This end frame ties a servo motor to its machine and carries the front bearing. Stations run rearward from the mounting face.

- Machine: flange 89 mm square, spigot 80 js6 reaching to -3, four 7 mm holes at 45 degrees on a 100 mm circle. The spigot's face has four M3 threads, 6 deep, at 45 degrees on a 65 mm circle.
- Bearing 52 × 15 from 14 to 29. It floats and needs 1.5 mm behind it. A 2 mm spring and a 52 × 2 circlip at 10 hold it from the front.
- Barrel: extruded, lobed, 87 × 85 mm, starting at 45, with a 79 M7 bore 5.5 deep. The stator is shrunk into an 80 mm bore behind that one before the end frame goes on. This opens the 79 mm bore too, which gives the pilot its play. Seal IP54 with a 76.5 × 1.5 O-ring.
- Winding head: 73 mm across, from 39.5 rearward.
- Four M4 thread-forming screws at (±37.6, ±22.5), tips at 10, up to 4,000 N each.

The bearing brings 620 N across, the barrel 16 N m. Range is -20 to 110 C. We need 10,000 a year.

Bearing seat, flange and screw anchors in one piece at 10,000 a year suit a die casting in A380. The fits, grooves, faces and drilled holes are machined.

A ring-shaped pocket from behind separates the bearing hub from the outer wall and keeps both thin. Four ribs at 45 degrees brace the hub. They also give the M3 threads their depth, because the floor is only 5 mm thick and the drill goes 7.5 mm in before its point. The pocket opens to 74.5 mm, so the 73 mm winding head clears it.

The bearing bore runs to 30.5, which leaves the 1.5 mm for floating. The rear pilot is 79 js6 and 5 mm long, with a groove 1.15 mm deep that squeezes the 1.5 mm cord.

The tie screws form threads in tapered cored holes from 18 forward. Of the 8 mm of grip, the screw's tapered forming point takes up to four pitches, 2.8 mm, and carries little. Over the other 5.2 mm the shear stress in the thread is 4,000 / (π × 3.7 × 5.2) = 66 MPa, about a third of the 190 MPa that A380 bears. Drop-shaped cores beside the flats keep the walls even. The flange's sides have 2 degrees of draft.

The model, in FreeCAD:

```python
"""Front shield."""

import math
import FreeCAD as App
import Part
from FreeCAD import Vector

HOUSING_AT = 45
FRONT_CLIP_AT, FRONT_BEARING_AT = 10, 14
FLANGE, FLANGE_T, FLANGE_CORNER_D, FLANGE_R, FLANGE_DRAFT = 89, 6, 120, 2, 2
SPIGOT_D, SPIGOT_H = 80, 3
BOLT_CIRCLE, BOLT_HOLE = 100, 7
FACE_HOLE_CIRCLE, FACE_THREAD_L = 65, 6
BODY, BODY_W, SIDE_CROWN_R = 87, 85, 90
LOBE_X, LOBE_Y, LOBE_R = 37, 22, 5.5
TIE_X, TIE_Y = 37.6, 22.5
FLUTES, FLUTE_R = (17.5, 20.3), 0.6
CORNERS = ((1, 1), (-1, 1), (-1, -1), (1, -1))
TIE_SCREWS = [(i * TIE_X, j * TIE_Y) for i, j in CORNERS]
STOCK, LEAD_IN, EDGE, ROOT_R = 0.5, 0.5, 0.3, 0.8
PILOT_L = 5
SHIELD_PILOT_D, SHIELD_CHAMBER_D = 79, 74.5  # the smaller bore for the front pilot leaves a shoulder for the stator
GROOVE_W = 2
GROOVE_DEPTH = 1.15
GROOVE_FROM = 1.6
LOBE_CORE = (22.7, 38.3, 3.3)
SHIELD_CORE_TAIL = (18.7, 39.45, 3)
PITCHES = {3: 0.5, 4: 0.7, 5: 0.8}
FRONT_BEARING = (20, 52, 15)
FRONT_CLIP = (52, 55, 2, 2.15)
SHIELD_PROUD = (0.55, 0.1)  # draft: beyond the extruded section at the flange and at the seam
SHIELD_FLOOR, SHIELD_HUB_D, SHIELD_HUB_END, SHIELD_LIP_D, SHIELD_RIB = 2, 58, 34, 45, 6.4
SHIELD_CORE_L = 37.5
SHIELD_SEAT_END = FRONT_BEARING_AT + FRONT_BEARING[2] + 1.5  # room for the bearing to float
TIE_THREAD_AT = 18
TIE_THREAD_L = 9.5
TIE_MOUTH = 6.3
TIE_PILOT = 3.85
UP, DOWN = Vector(0, 0, 1), Vector(0, 0, -1)


def polar(radius, angle):
    return Vector(radius * math.cos(math.radians(angle)), radius * math.sin(math.radians(angle)), 0)


BOLT_HOLES, FACE_HOLES = ([polar(circle / 2, 45 + 90 * k) for k in range(4)] for circle in (BOLT_CIRCLE, FACE_HOLE_CIRCLE))


def lean(length, draft):
    return length * math.tan(math.radians(draft))


def line(start, end):
    return Part.LineSegment(start, end).toShape()


def arc(start, middle, end):
    return Part.Arc(start, middle, end).toShape()


def half_section(*corners):
    """The outline of a round feature, from corners (radius, z) or (radius, z, fillet)."""
    points = [Vector(corner[0], 0, corner[1]) for corner in corners]
    turns = []
    for n, corner in enumerate(corners):
        point = points[n]
        if len(corner) == 3:
            size = corner[2]
            back = (points[n - 1] - point).normalize()
            ahead = (points[(n + 1) % len(points)] - point).normalize()
            half = back.getAngle(ahead) / 2
            reach = size / math.tan(half)
            middle = point + (back + ahead).normalize() * (size / math.sin(half) - size)
            turns.append((point + back * reach, middle, point + ahead * reach))
        else:
            turns.append((point, None, point))
    edges = []
    for n, (start, middle, end) in enumerate(turns):
        if middle is not None:
            edges.append(arc(start, middle, end))
        edges.append(line(end, turns[(n + 1) % len(turns)][0]))
    return Part.Face(Part.Wire(edges))


def turned(*corners):
    return half_section(*corners).revolve(Vector(0, 0, 0), UP, 360)


def pilot_corners(diameter, face, length):
    """A pilot with its O-ring groove, from the joint face to the tip."""
    r = diameter / 2
    root, far = r - GROOVE_DEPTH, GROOVE_FROM + GROOVE_W
    steps = [(r, 0), (r, GROOVE_FROM), (root, GROOVE_FROM), (root, far), (r, far), (r, length - LEAD_IN), (r - LEAD_IN, length)]
    return [(radius, face + z) for radius, z in steps]


def drilled_depth(thread, length):
    return length + 3 * PITCHES[thread]


def tapped_holes(z, places, thread, length):
    """Blind threads up from z, each with the rest of its core hole and the drill's point."""
    core, depth = (thread - PITCHES[thread]) / 2, drilled_depth(thread, length)
    hole = turned((0, 0), (thread / 2, 0), (thread / 2, length), (core, length), (core, depth), (0, depth + lean(core, 31)))
    return [hole.translated(place + Vector(0, 0, z)) for place in places]


def lobed_section(z, proud):
    """The body's outline, standing proud of the extruded one."""
    half, lobe, crown = BODY / 2 + proud, LOBE_R + proud, SIDE_CROWN_R + proud
    shelf = LOBE_Y + lobe
    crown_centre = Vector(BODY_W / 2 - SIDE_CROWN_R, 0, 0)
    to_lobe = Vector(LOBE_X, LOBE_Y, 0) - crown_centre
    opening = math.acos((crown ** 2 + to_lobe.Length ** 2 - lobe ** 2) / (2 * crown * to_lobe.Length))
    crease = crown_centre + polar(crown, math.degrees(math.atan2(to_lobe.y, to_lobe.x) - opening))
    foot = math.sqrt(half ** 2 - shelf ** 2)
    diagonal = math.sqrt(0.5)
    flute = math.sqrt(FLUTE_R ** 2 - (FLUTE_R / 3) ** 2)  # half the width of its mouth

    # one corner, from the side crown to the flat
    corner = [
        [(crease.x, crease.y), (LOBE_X + lobe, LOBE_Y), (LOBE_X, shelf)],
        [(LOBE_X, shelf), (foot, shelf)],
        [(foot, shelf), (half * diagonal, half * diagonal), (shelf, foot)],
        [(shelf, foot), (shelf, half - lobe)],
        [(shelf, half - lobe), (LOBE_Y + lobe * diagonal, half - lobe + lobe * diagonal), (LOBE_Y, half)],
    ]
    # the flat with its flutes, on to the next corner
    flat = []
    start = LOBE_Y
    for x in sorted([side * x for x in FLUTES for side in (1, -1)], reverse=True):
        flat.append([(start, half), (x + flute, half)])
        flat.append([(x + flute, half), (x, half + FLUTE_R / 3 - FLUTE_R), (x - flute, half)])
        start = x - flute
    flat.append([(start, half), (-LOBE_Y, half)])
    side_crown = [[(crease.x, crease.y), (BODY_W / 2 + proud, 0), (crease.x, -crease.y)]]

    edges = []
    for i, j in CORNERS:
        if i == j:
            steps = corner + flat
        else:
            steps = [step[::-1] for step in reversed(corner)] + side_crown
        for step in steps:
            points = [Vector(i * x, j * y, z) for x, y in step]
            edges.append(arc(*points) if len(points) == 3 else line(*points))
    return Part.Wire(edges)


def lobe_core(z, inset=0):
    """Outline of a drop-shaped pocket that keeps the cast walls even beside the flats"""
    (head, big), (end, small) = ((Vector(x, y, z), r - inset) for x, y, r in (LOBE_CORE, SHIELD_CORE_TAIL))
    turn = math.degrees(math.acos((big - small) / (end - head).Length))
    along = (end - head).normalize()
    left, right = App.Rotation(UP, turn).multVec(along), App.Rotation(UP, -turn).multVec(along)
    return Part.Wire([
        arc(head + left * big, head - along * big, head + right * big),
        line(head + right * big, end + right * small),
        arc(end + right * small, end + along * small, end + left * small),
        line(end + left * small, head + left * big),
    ])


SHIELD_CORES_MEET = SHIELD_SEAT_END - STOCK


def flange_outline(z, proud=0, eased=(0, 0, 0, 0)):
    """The flange's outline. eased: degrees by which the fillets stop short of the right, upper, left and lower side."""
    side, rim, r = FLANGE / 2 + proud, FLANGE_CORNER_D / 2 + proud, FLANGE_R + proud
    axis = Vector(0, 0, z)
    a = math.degrees(math.acos((side - r) / (rim - r)))  # direction of the first fillet's centre
    edges = []
    for k in range(4):
        turn, here, ahead = 90 * k, eased[k], eased[(k + 1) % 4]
        first, second, following = (axis + polar(rim - r, turn + angle) for angle in (a, 90 - a, 90 + a))
        for centre, radius, start, end in ((first, r, here, a), (axis, rim, a, 90 - a), (second, r, 90 - a, 90 - ahead)):
            edges.append(arc(*[centre + polar(radius, turn + angle) for angle in (start, (start + end) / 2, end)]))
        edges.append(line(second + polar(r, turn + 90 - ahead), following + polar(r, turn + 90 + ahead)))
    return Part.Wire(edges)


def front_shield_casting():
    tip, nose, face = HOUSING_AT + PILOT_L + STOCK, -SPIGOT_H - STOCK, HOUSING_AT + STOCK
    seat, lip, hub, chamber = FRONT_BEARING[1] / 2 - 0.3, SHIELD_LIP_D / 2 - STOCK, SHIELD_HUB_D / 2, SHIELD_CHAMBER_D / 2
    flange = Part.makeLoft([flange_outline(FLANGE_T),
                            flange_outline(-STOCK, -lean(FLANGE_T + STOCK, FLANGE_DRAFT), (0.01, 0, 0.01, 0.01))], True, True)
    body = Part.makeLoft([lobed_section(FLANGE_T, SHIELD_PROUD[0]), lobed_section(face, SHIELD_PROUD[1])], True, True)
    pilots = []
    for root, end, diameter in ((-STOCK, nose, SPIGOT_D), (face, tip, SHIELD_PILOT_D)):
        r, length = diameter / 2 + STOCK, abs(end - root)
        pilots.append(Part.makeCone(r + lean(length, 3), r, length, Vector(0, 0, root), UP if end > root else DOWN))
    casting = flange.multiFuse([body] + pilots).removeSplitter()

    # bearing bore from the front, ring-shaped pocket from behind
    casting = casting.cut(turned(
        (0, nose), (seat, nose), (seat - lean(SHIELD_CORES_MEET - nose, 1.5), SHIELD_CORES_MEET, 1),
        (lip - 0.3, SHIELD_CORES_MEET), (lip, SHIELD_HUB_END), (hub, SHIELD_HUB_END, 1),
        (hub + lean(SHIELD_HUB_END - SHIELD_FLOOR, 1.7), SHIELD_FLOOR, 1.5),
        (chamber - lean(tip - SHIELD_FLOOR, 1), SHIELD_FLOOR, 1.5), (chamber, tip), (0, tip)))

    # ribs between the hub and the chamber's wall
    height = SHIELD_HUB_END - SHIELD_FLOOR - 2
    x, y, draft = (chamber - hub + 4) / 2, SHIELD_RIB / 2, lean(height, 2.5)
    rib = Part.makeWedge(-x, 0, -y, -y + draft, -x + draft, x, height, y, y - draft, x - draft)
    rib.rotate(Vector(0, 0, 0), Vector(1, 0, 0), 90)
    rib.translate(Vector((hub + chamber) / 2, 0, SHIELD_FLOOR - 1))
    ribs = [rib.rotated(Vector(0, 0, 0), UP, 45 + 90 * k) for k in range(4)]
    casting = casting.multiFuse(ribs).removeSplitter()

    # the ribs' roots: all their edges in the pocket but the long ones along their tops
    rib_top = SHIELD_FLOOR - 1 + height
    roots = []
    for edge in casting.Edges:
        centre = edge.CenterOfMass
        aside = abs(abs(centre.x) - abs(centre.y)) / math.sqrt(2)
        if hub < math.hypot(centre.x, centre.y) < chamber and aside < SHIELD_RIB / 2:
            if centre.z < rib_top - 0.01 or aside < 1:
                roots.append(edge)
    casting = casting.makeFillet(ROOT_R, roots)

    core = Part.makeLoft([lobe_core(face), lobe_core(face - SHIELD_CORE_L, lean(SHIELD_CORE_L, 1))], True, True)
    pair = [core, core.mirror(Vector(0, 0, 0), Vector(1, 0, 0))]
    casting = casting.cut(pair + [pocket.rotated(Vector(0, 0, 0), UP, 180) for pocket in pair])

    depth = face - TIE_THREAD_AT
    casting = casting.cut([Part.makeCone(TIE_MOUTH / 2, TIE_MOUTH / 2 - lean(depth, 1.3), depth, Vector(x, y, face), DOWN)
                           for x, y in TIE_SCREWS])
    # here the tie screws form their threads, DIN 7500-2: 3.7 at half their grip
    return casting.cut([Part.makeCone(TIE_PILOT / 2, TIE_PILOT / 2 - lean(TIE_THREAD_L, 1), TIE_THREAD_L, Vector(x, y, TIE_THREAD_AT), DOWN)
                        for x, y in TIE_SCREWS])


spigot, seat, lip, groove = SPIGOT_D / 2, FRONT_BEARING[1] / 2, SHIELD_LIP_D / 2, FRONT_CLIP[1] / 2
groove_end, before, behind = FRONT_CLIP_AT + FRONT_CLIP[3], -SPIGOT_H - 2, HOUSING_AT + PILOT_L + 2
shield = front_shield_casting()
shield = shield.cut(turned(
    (0, before), (FLANGE, before), (FLANGE, 0), (spigot, 0), (spigot, LEAD_IN - SPIGOT_H), (spigot - LEAD_IN, -SPIGOT_H),
    (seat + LEAD_IN, -SPIGOT_H), (seat, LEAD_IN - SPIGOT_H), (seat, FRONT_CLIP_AT), (groove, FRONT_CLIP_AT),
    (groove, groove_end), (seat, groove_end), (seat, SHIELD_SEAT_END), (lip, SHIELD_SEAT_END),
    (lip, behind), (0, behind)))
shield = shield.cut(turned(
    (FLANGE, HOUSING_AT), *pilot_corners(SHIELD_PILOT_D, HOUSING_AT, PILOT_L),
    (0, HOUSING_AT + PILOT_L), (0, behind), (FLANGE, behind)))
flange_face = max((f for f in shield.Faces if abs(f.CenterOfMass.z) < 0.01), key=lambda f: f.Area)
rim = sorted(flange_face.OuterWire.Edges, key=lambda e: e.CenterOfMass.y, reverse=True)
shield = shield.makeChamfer(EDGE, rim)
shield = shield.cut([Part.makeCylinder(BOLT_HOLE / 2, FLANGE_T, place) for place in BOLT_HOLES])
shield = shield.cut(tapped_holes(-SPIGOT_H, FACE_HOLES, 3, FACE_THREAD_L))
mouths = []
for z, way, places, hole in ((0, DOWN, BOLT_HOLES, BOLT_HOLE), (FLANGE_T, UP, BOLT_HOLES, BOLT_HOLE), (-SPIGOT_H, DOWN, FACE_HOLES, 3)):
    for place in places:  # the holes' mouths are broken like the flange's rim
        mouths.append(Part.makeCone(hole / 2, hole / 2 + EDGE, EDGE, place + Vector(0, 0, z) - way * EDGE, way))
shield = shield.cut(mouths)

result = shield
Part.show(result)
```
